A patient in a gait trainer leans back against a pad whose height the therapist sets by hand. Design the post that carries this pad above the pelvis frame.

- Below, it stands between two parallel plates 68 mm apart. Each has two 6.6 mm holes, one 30 mm above the other. The lower pair is the datum for heights. The plates end 44 mm above it.
- The pad's foot is a round boss, 44 mm across, with an M6 thread. It sits on the post's front face and is drawn tight from behind by a hand lever with a 32 mm stud and a 14 mm shoulder. At least 10 mm of stud must be in the boss.
- The boss must be settable anywhere from 85 to 255 mm above the datum.
- The patient may push the pad rearward with 300 N, at worst at its upper edge, 115 mm above the boss's axis.
- It is handled daily and wiped with disinfectant. 60 are made a year.

Stepless height calls for a slot rather than a row of holes. It is 8.5 mm wide, which lets the M6 stud slide and still gives the lever's 14 mm shoulder something to bear on. The boss can stand from 75 to 265 mm above the datum.

The post is a 68 × 19 mm bar of 6061, 300 mm long, filling the space between the plates. The stud settles the thickness: 32 − 19 leaves 13 mm in the boss. At the highest setting, 300 N × (235 + 115) mm = 105 N·m reaches the upper screws, and 68 × 19² / 6 = 4,090 mm³ gives 26 MPa.

Two M6 threads, 18 mm deep, enter each edge. The moment about their middle, 110 N·m over 30 mm, puts 1.8 kN on each screw. Slot and edge threads enter from three sides, so it is milled in three holdings, then tumbled and anodised, because hands reach it.

The model, in FreeCAD:

```python
"""Upright. The brief's datum, the lower pair of screws, is at z = 180; the front face is at y = 0."""

import FreeCAD as App
import Part
from FreeCAD import Vector

LEFT, RIGHT = 1, -1
FORK_X = 34
UPRIGHT_T = 19
UPRIGHT_Z = (165, 465)
UPRIGHT_SCREW_Z = (180, 210)


def slot(z0, z1, r):
    """Two circles and the tangents between them, through the thickness."""
    a1, a2 = Vector(-r, 0, z0), Vector(r, 0, z0)
    b1, b2 = Vector(-r, 0, z1), Vector(r, 0, z1)
    wire = Part.Wire([
        Part.Arc(a1, Vector(0, 0, z0 - r), a2).toShape(),
        Part.LineSegment(a2, b2).toShape(),
        Part.Arc(b2, Vector(0, 0, z1 + r), b1).toShape(),
        Part.LineSegment(b1, a1).toShape(),
    ])
    return Part.Face(wire).extrude(Vector(0, UPRIGHT_T, 0))


upright = Part.makeBox(2 * FORK_X, UPRIGHT_T, UPRIGHT_Z[1] - UPRIGHT_Z[0], Vector(-FORK_X, 0, UPRIGHT_Z[0]))
corners = [e for e in upright.Edges if abs(e.Length - UPRIGHT_T) < 1e-6]
upright = upright.makeFillet(3, corners)

upright = upright.cut(slot(255, UPRIGHT_Z[1] - 20, 4.25))
for s in (LEFT, RIGHT):
    for z in UPRIGHT_SCREW_Z:
        start = Vector(s * (FORK_X - 18), UPRIGHT_T / 2, z)
        upright = upright.cut(Part.makeCylinder(6 / 2, 18, start, Vector(s, 0, 0)))

result = upright
Part.show(result)
```
